A return valve in a radiator cap has its disc on one side of a tube and its closing spring on the other. This part links them. Heights are from the tube's end on the spring side, positive toward the disc.

- Tube: 4.4 mm bore, with a rounded mouth and end face out to 6.5 mm across. At least 4 mm² must stay free round the part in the bore.
- Disc: 0.35 mm sheet with a 2.4 mm hole, near face at 4.9 when shut.
- Spring: 5.6 mm inside, 6.4 mm outside, from 0 to -4.0 when shut. It needs centring and pushes with 0.5 to 1 N.
- Travel: 1.2 mm toward the disc, then a stop that does not close the bore.
- Room on the spring side: 13 mm across, to -8.
- Hot glycol coolant; 500,000 a year.

Brass C260 wire is cold formed into a headed pin and annealed, so that its tip can be riveted over the disc.

The round 3.7 mm shank leaves 4.5 mm² in the tube's bore. It ends in a shoulder 0.65 mm wide round the 2.4 mm neck, and the disc is clamped between this and a tip 3.3 mm across. At the other end, a 7 mm head carries the whole width of the spring.

Under the head is a square collar, 3.9 mm over the flats and 5.4 mm over the corners. The corners centre the spring. The collar is 2.8 mm long, so it stands 1.2 mm short of the tube when the valve is shut. At full travel its corners land on the tube's mouth, while the flats, narrower than the bore, leave four gaps for the coolant. A round collar of that width would shut the bore.

CAD program (CadQuery, mm):

```python
"""Vacuum stem. Coolant passes round the shank. The square collar centres the spring and stops on the tube's mouth with its corners, leaving the bore open.

Z runs toward the disc from the head's face that carries the spring, which is at -4.0 from the tube's end when the valve is shut."""

import math

import cadquery as cq

CUP_T = 0.5
CUP_H = 7.3
CUP_RIM_Z = 12
SINK_H = 0.8
LOWER_T = 1.7
DISH_H = 1.9
DISH_T = 0.35
TIP_D, TIP_H, TIP_R, PIP_D, PIP_DEPTH = 3.3, 1, 0.3, 1.4, 0.1
EYELET_T = 0.35
STEM_D, STEM_NECK_D, STEM_HEAD_D, STEM_HEAD_H = 3.7, 2.4, 7, 1.2
COLLAR_D, COLLAR_FLATS = 5.4, 3.9  # a square under the head
LIGHT_L = 4
VACUUM_LIFT = 1.2
LOWER_Z = CUP_RIM_Z + CUP_H
FLOOR_Z = LOWER_Z - CUP_T
DISH_Z = LOWER_Z + LOWER_T
EYELET_Z = FLOOR_Z - SINK_H - EYELET_T
LIGHT_Z = EYELET_Z - LIGHT_L
COLLAR_L = LIGHT_L - VACUUM_LIFT
STEM_L = DISH_Z + DISH_H - DISH_T - LIGHT_Z

head = (
    cq.Workplane("XY")
    .circle(STEM_HEAD_D / 2)
    .extrude(-STEM_HEAD_H)
    .faces("<Z")
    .edges()
    .fillet(TIP_R)
)
collar = (
    cq.Workplane("XY")
    .rect(COLLAR_FLATS, COLLAR_FLATS)
    .extrude(COLLAR_L)
    .intersect(cq.Workplane("XY").circle(COLLAR_D / 2).extrude(COLLAR_L))
)
shank = cq.Workplane("XY").circle(STEM_D / 2).extrude(STEM_L)
neck = cq.Workplane("XY", origin=(0, 0, STEM_L)).circle(STEM_NECK_D / 2).extrude(DISH_T)
tip = (
    cq.Workplane("XY", origin=(0, 0, STEM_L + DISH_T))
    .circle(TIP_D / 2)
    .extrude(TIP_H)
    .faces(">Z")
    .edges()
    .fillet(TIP_R)
)
pip = cq.Solid.makeCone(
    PIP_D / 2,
    PIP_D / 2 - PIP_DEPTH * math.tan(math.radians(70)),
    PIP_DEPTH,
    pnt=cq.Vector(0, 0, STEM_L + DISH_T + TIP_H),
    dir=cq.Vector(0, 0, -1),
)

stem = head.union(collar).union(shank).union(neck).union(tip).cut(cq.Workplane(obj=pip))

result = stem
```
